Cords of 1 mm braided polyethylene draw a robot's telescopic stages in and out. Each cord must end on something that sets its length and its tension, and then holds.

Needs:
- It sits on a flat aluminium face, on an M3 screw that also locks it. For cords of up to 96 N that face may be only 5 mm across.
- The cord arrives 2 mm above that face, square to the screw.
- Height over the face is 5 mm, so that the same screws serve as for the pulleys alongside.
- Pulleys of 10 mm diameter on the next stage pass with their centres 11 mm away.
- The cord pulls with up to 144 N. In a few places two cords of up to 96 N end on one peg and run off opposite ways; each has a peg of its own at its other end.
- Students retension the cords with simple tools.

The robot takes 13, all in one year.

A little winch drum does all of this: wind the cord up, then clamp the drum with its screw. I turn it from 6061-T6 bar and part it off at 5 mm.

The flanges are 10 mm across, which leaves 1 mm to the passing pulleys. Between them a groove 3 mm wide runs round a 6 mm drum, from 1 to 4 mm above the seat, so the cord enters level. The bore is 3.1 mm.

Two 1.2 mm holes go through the top flange. The cord is knotted in one, and a pin in the other turns the drum; where two cords end, each has its hole, and they are tightened at their other ends. Only 0.4 mm of rim lies outside a hole, so the knot mustn't take the full pull. Three turns at a friction of 0.1 bring 144 N down to about 22 N.

At a friction of 0.15, a screw tightened to 1,500 N holds about 0.8 N m on a full seat, against 144 x 3.5 mm = 0.5 N m, and 0.45 N m on a small one, against 0.34 N m. Where two cords share a drum, three turns of the first fill the groove's width and the second lies on top, at 4.5 mm: its 96 N then bring 0.43 N m, which a small seat only just holds.

CAD program (OpenSCAD, mm):

```openscad
// Cord peg.

$fn = 96;

length = 5; // length of the flanged drum that the cord ends on
reel_d = 10;
reel_drum = 6;
reel_flange = 1;
reel_groove = 3;
reel_bore = 3.1;
knot_hole = 1.2;
knot_holes = [[-4, 0], [4, 0]];

rim = reel_d / 2;
drum = reel_drum / 2;
top = length - reel_flange;
eps = 0.01;

module holes(d, z0, z1, points = [[0, 0]]) {
    for (p = points)
        translate([p[0], p[1], z0 - eps])
            cylinder(d = d, h = z1 - z0 + 2 * eps);
}

difference() {
    // Revolves a profile of (radius, z) about z.
    rotate_extrude()
        polygon([
            [0, 0], [rim, 0],
            [rim, top - reel_groove], [drum, top - reel_groove],
            [drum, top], [rim, top],
            [rim, length], [0, length]
        ]);
    holes(reel_bore, 0, length);
    holes(knot_hole, top, length, knot_holes);
}
```
